Where a serving robot's column meets its deck cover, drinks must not run in under the column's rear wall. Heights are from the deck cover's flat tongue, distances from the drive axle. The wall's lower edge is 2.5 mm thick, nearly 4 mm at its ends, and hangs 1.1 to 1.6 mm above the tongue, higher toward the front. Its outer line lies 133 mm ahead of the axle in the middle, 129 mm ahead at 139 mm to each side, and then turns forward to 138 mm at 151 mm. The tongue ends 138.5 mm ahead. For service the deck cover slides 12 mm rearward from under the column and back again, and the seal has to survive that. 3,000 are needed each year.

The gap is uneven and the wall is thin plastic, so the seal must give way at little force. Closed-cell foam does that and doesn't soak up drinks. A strip 2 mm thick is squeezed by about a third on average in a gap of 1.1 to 1.6 mm.

It sticks to the tongue and travels with the deck cover. Since the wall then slides across it, the foam carries a slip film on top; bare foam would drag and roll up. The film doesn't guard the strip's front edge, though. The 12 mm slide brings the strip right out from under the wall, and on the way back its square edge, 2 mm high, meets a gap of only 1.1 to 1.4 mm: it stands 0.6 to 0.9 mm too high, and can catch and peel. The deck cover is first fitted by the same slide, after the column's rear wall. So the assembly line and the service kit each have a polyester sheet 0.2 mm thick, 320 mm long and 60 mm wide, which leaves enough to hold behind the strip. It is tucked under the wall and over the strip before the cover slides home, presses the edge down as it goes in, and is then drawn out rearward.

The rear edge follows the wall's outer line, so that little foam shows. The front edge is straight, 138 mm ahead of the axle and just short of the tongue's end. That makes the strip 5.5 to 8 mm wide, more than the wall of 2.5 to 4 mm that presses on it. It is about 300 mm long, and its ends turn forward with the wall. A steel-rule die cuts the outline from self-adhesive sheet in one stroke.

The part in CadQuery (millimetres):

```python
"""Foot seal."""

import cadquery as cq

FOOT_SEAL_T, FOOT_SEAL = 2, [(60, -132.5, 60), (139, -129.5, 20), (148, -133, 4), (151, -138, 1)]  # left half; the column's back squeezes it by a third


def outline(points):
    """A sketch in the XY plane from corners (x, y, radius)."""
    corners = [(x, y) for x, y, _ in points]
    sketch = cq.Sketch().polygon(corners + corners[:1])
    for x, y, radius in points:
        sketch = sketch.vertices(cq.selectors.NearestToPointSelector((x, y, 0))).fillet(radius).reset()
    return sketch


def make_foot_seal():
    """It lies on the deck cover's tongue, and shuts the gap under the column's back; a loose sheet, 0.2 thick, guides its front edge in."""
    points = [(-x, y, r) for x, y, r in FOOT_SEAL] + FOOT_SEAL[::-1]
    return cq.Workplane("XY").placeSketch(outline(points)).extrude(FOOT_SEAL_T)


result = make_foot_seal()
```
